Inside each arm tube of a folding drone runs a cable sleeve of 10 mm diameter, which must be held in the tube's middle at its end and not slide when the arm folds. The tube is 35 mm outside and 32.6 mm inside. Measured inward from its end, a 3 mm dowel 9 mm or more in may stand to within 14.25 mm of the axis, or a rivet 22 mm in to within 11.6 mm; neither may touch the cable. At some ends a shoulder with a 30 mm bore faces the tube, 2 mm away. The part is threaded on before the cable's plug is soldered. It sees vibration, heat from motor current, damp and traces of pesticide. Production is 3,600 a year.

Gripping a cable, sealing loosely and damping vibration in one piece calls for rubber. At 3,600 a year a simple press mould pays. EPDM stands damp, warmth and most farm chemicals.

The boot is a funnel with a 2 mm flange, which stops on the tube's end and fills the space before the shoulder. Behind it a 5 mm skirt, 32.8 mm across, presses into the 32.6 mm bore.

From there the wall narrows quickly, because the dowel comes only 9 mm in: the cone passes just inside its tip. From 15 to 30 mm deep the boot is a sleeve 13.4 mm outside, well inside the rivet's end.

That sleeve's bore is 9.4 mm, so it squeezes the 10 mm cable over 16 mm of length and holds it by friction. The mould parts at the flange's face, where flash does no harm.

CAD program (CadQuery, mm):

```python
"""Tube boot. z = 0 lies on the tube's end; it is threaded onto the harness before the plug is soldered on."""

import cadquery as cq

TUBE_D, TUBE_WALL = 35, 1.2
BOOT_WALL, BOOT_SKIRT, BOOT_THROAT, BOOT_L, BOOT_PRESS, BOOT_GRIP = 2, 5, 14, 30, 0.2, 0.6
LEAD_SLEEVE = 10  # the harness of one motor


def turned(*points):
    """A round piece from its half section (radius, z)."""
    return cq.Workplane("XZ").polyline(points).close().revolve(360, (0, 0, 0), (0, 1, 0))


skirt, grip, flange = (TUBE_D + BOOT_PRESS) / 2 - TUBE_WALL, (LEAD_SLEEVE - BOOT_GRIP) / 2, (TUBE_D - 0.4) / 2

result = turned(
    (skirt, 0),
    (flange, 0),
    (flange, BOOT_WALL),
    (skirt - BOOT_WALL, BOOT_WALL),
    (skirt - BOOT_WALL, 1 - BOOT_SKIRT),
    (grip, -BOOT_THROAT),
    (grip, -BOOT_L),
    (grip + BOOT_WALL, -BOOT_L),
    (grip + BOOT_WALL, -BOOT_THROAT - 1),
    (skirt - 0.5, -BOOT_SKIRT - 0.5),
    (skirt, 0.5 - BOOT_SKIRT),
)
```
